The pilot of a quadcopter steers by a small nose camera. This part carries the camera's left side and should soften knocks and vibration.

Datum: the axis of the left nose post, at the bottom plate's upper face.
- The post is a knurled spacer, 5 mm across and 25 mm high, between two plates. The part must hold to it without tools.
- The camera's flat side is 3.7 mm inboard of the axis. It has two M2 threads, 4 mm deep: the pivot, 13 mm behind the post and 9 mm up, and a second 6 mm above it.
- The pilot tilts the camera from 10 degrees down to 45 up and clamps it with M2 x 5 cap screws on 5 mm washers.
- Propeller tips pass 7.2 mm from the post's axis, from 16 mm up.
- The camera's mass is 8 grams, and a crash loads it with 50 times its weight.
- 500 a year. Flexible plastics can't be printed here.

A soft part that grips by stretching suits both the knocks and the tool-free fit. I choose TPU and mould it, since we can't print it.

The sleeve is 7.4 mm across, well inside the propeller's 7.2 mm reach from the axis. Only its top 7 mm grips, with a 4.85 mm bore on the 5 mm post. Below that the bore opens to 5.3 mm at the mouth, so the sleeve starts easily and doesn't drag all the way down.

The cheek fills the space from post to camera and is 4.3 mm thick. Under the screws it is recessed to a 2 mm web. Head and washer take the other 2.3 mm and end flush, and the screw still reaches 2.7 mm into its thread.

The pivot has a plain hole. The upper screw runs in an arc slot of 6 mm radius, whose ends stop the tilt at -10 and 45 degrees. The cheek's sides have 0.6 degrees of draft.

The part in FreeCAD (millimetres):

```python
"""Camera mount left.

The origin is the aircraft's centre, on the ground; the nose points to -x, the left side is -y and z is up.
The brief's datum, on the post's axis, is at (-78.3, -13.2, 16.5).
"""

import math
import FreeCAD as App
import Part
from FreeCAD import Vector

SKID_H = 8.5
ARM_T = 5
DECK_T = 3
Z_ARM = SKID_H
Z_DECK = Z_ARM + ARM_T
Z_FLOOR = Z_DECK + DECK_T
END_X = 78.3
POST_Y = 13.2
M2_HOLE = 2.2
CAMERA_X = -65.3
CAMERA_Z = 25.5
CAMERA_W = 19
CAMERA_SCREWS = 6
TILT_RANGE = (-10, 45)
SLEEVE_D = 7.4
CHEEK_EDGE = 0.6
CHEEK_WEB = 2
WASHER_D = 5
CHEEK_T = POST_Y - CAMERA_W / 2 + CHEEK_EDGE
SLEEVE_BORE = 4.85
SLEEVE_GRIP, SLEEVE_RELIEF, SLEEVE_MOUTH, LEAD_IN, DRAFT = 7, 5.1, 5.3, 0.5, 0.6   # a sleeve grips at its top only
CAMERA_SLEEVE_L = 14.7


def blend(before, corner, after, y, inset):
    """Start, middle and end of the arc that rounds a corner (x, z, radius); the corner alone if it is sharp."""
    at = Vector(corner[0], y, corner[1])
    a = (Vector(before[0], y, before[1]) - at).normalize()
    b = (Vector(after[0], y, after[1]) - at).normalize()
    half = a.getAngle(b) / 2
    inward = (a + b).normalize()
    at = at + inward * (inset / math.sin(half))
    if len(corner) < 3:
        return [at]
    r = corner[2] - inset
    return [at + a * (r / math.tan(half)), at + inward * (r / math.sin(half) - r), at + b * (r / math.tan(half))]


def outline(corners, y, inset=0):
    """A wire at y through convex corners (x, z) or (x, z, radius), drawn in by inset."""
    blends = [blend(corners[k - 1], c, corners[(k + 1) % len(corners)], y, inset) for k, c in enumerate(corners)]
    edges = []
    for points, following in zip(blends, blends[1:] + blends[:1]):
        if len(points) > 1:
            edges.append(Part.Arc(*points).toShape())
        edges.append(Part.LineSegment(points[-1], following[0]).toShape())
    return Part.Wire(edges)


def tilt_slot(width, y):
    """The arc in which the camera's upper screw runs, in the plane of the cheek."""
    start = math.radians(90 - TILT_RANGE[1] + 1)
    end = math.radians(90 - TILT_RANGE[0] - 1)
    middle = (start + end) / 2
    inner, outer = CAMERA_SCREWS - width / 2, CAMERA_SCREWS + width / 2

    def at(radius, angle, past=0):
        return Vector(CAMERA_X + radius * math.cos(angle) - past * math.sin(angle), y,
                      CAMERA_Z + radius * math.sin(angle) + past * math.cos(angle))

    arcs = [
        Part.Arc(at(outer, start), at(outer, middle), at(outer, end)),
        Part.Arc(at(outer, end), at(CAMERA_SCREWS, end, width / 2), at(inner, end)),
        Part.Arc(at(inner, end), at(inner, middle), at(inner, start)),
        Part.Arc(at(inner, start), at(CAMERA_SCREWS, start, -width / 2), at(outer, start)),
    ]
    return Part.Face(Part.Wire([arc.toShape() for arc in arcs]))


def sleeve_bore(height, past=0):
    """From the sleeve's foot: a mouth, a free length, and the grip at the top."""
    free = height - SLEEVE_GRIP
    profile = [(0, 0), (SLEEVE_MOUTH / 2, 0), (SLEEVE_RELIEF / 2, free - LEAD_IN), (SLEEVE_BORE / 2, free), (SLEEVE_BORE / 2, height + past), (0, height + past), (0, 0)]
    face = Part.Face(Part.makePolygon([Vector(r, 0, z) for r, z in profile]))
    return face.revolve(Vector(0, 0, 0), Vector(0, 0, 1), 360)


def camera_sleeve_bore():
    return sleeve_bore(CAMERA_SLEEVE_L, SLEEVE_D).translated(Vector(-END_X, -POST_Y, Z_FLOOR))


def camera_mount_body():
    cheek = [(1.2 - END_X, Z_FLOOR), (-71.5, Z_FLOOR, 2), (-56.5, 22.6, 7.5), (-56.5, 37.2, 8.5), (-70, 36.4, 8), (1.2 - END_X, 31.6)]
    waist = outline(cheek, -POST_Y)
    depth = POST_Y - CAMERA_W / 2
    inner = Part.makeLoft([waist, outline(cheek, -CAMERA_W / 2, depth * math.tan(math.radians(DRAFT)))], True, True)
    outer = Part.makeLoft([waist, outline(cheek, -POST_Y - CHEEK_EDGE, CHEEK_EDGE)], True, True)

    sleeve = Part.makeCylinder(SLEEVE_D / 2, 20, Vector(-END_X, -POST_Y, Z_FLOOR))
    top = Z_FLOOR + CAMERA_SLEEVE_L
    left, right, y = -END_X - SLEEVE_D, -END_X + SLEEVE_D, -POST_Y - SLEEVE_D
    above = Part.Face(Part.makePolygon([
        Vector(left, y, top - 0.55 * SLEEVE_D),
        Vector(right, y, top + 0.55 * SLEEVE_D),
        Vector(right, y, Z_FLOOR + 25),
        Vector(left, y, Z_FLOOR + 25),
        Vector(left, y, top - 0.55 * SLEEVE_D),
    ])).extrude(Vector(0, 2 * SLEEVE_D, 0))
    sleeve = sleeve.cut(above)
    return inner.fuse(outer).removeSplitter().fuse(sleeve).removeSplitter()


def camera_screw_seats():
    """The recess for the heads, the pivot hole and the arc slot."""
    inner = -CAMERA_W / 2
    floor = inner - CHEEK_WEB
    depth = CHEEK_T - CHEEK_WEB
    outward = Vector(0, -1, 0)
    recess = tilt_slot(WASHER_D + 0.5, floor).extrude(outward * depth)
    recess = recess.fuse(Part.makeCylinder(3.7, depth, Vector(CAMERA_X, floor, CAMERA_Z + 0.6), outward)).removeSplitter()
    slot = tilt_slot(M2_HOLE, inner).extrude(outward * CHEEK_WEB)
    pivot = Part.makeCylinder(M2_HOLE / 2, CHEEK_WEB, Vector(CAMERA_X, inner, CAMERA_Z), outward)
    return recess.multiFuse([slot, pivot]).removeSplitter()


result = camera_mount_body().cut(camera_sleeve_bore()).cut(camera_screw_seats()).removeSplitter()
Part.show(result)
```
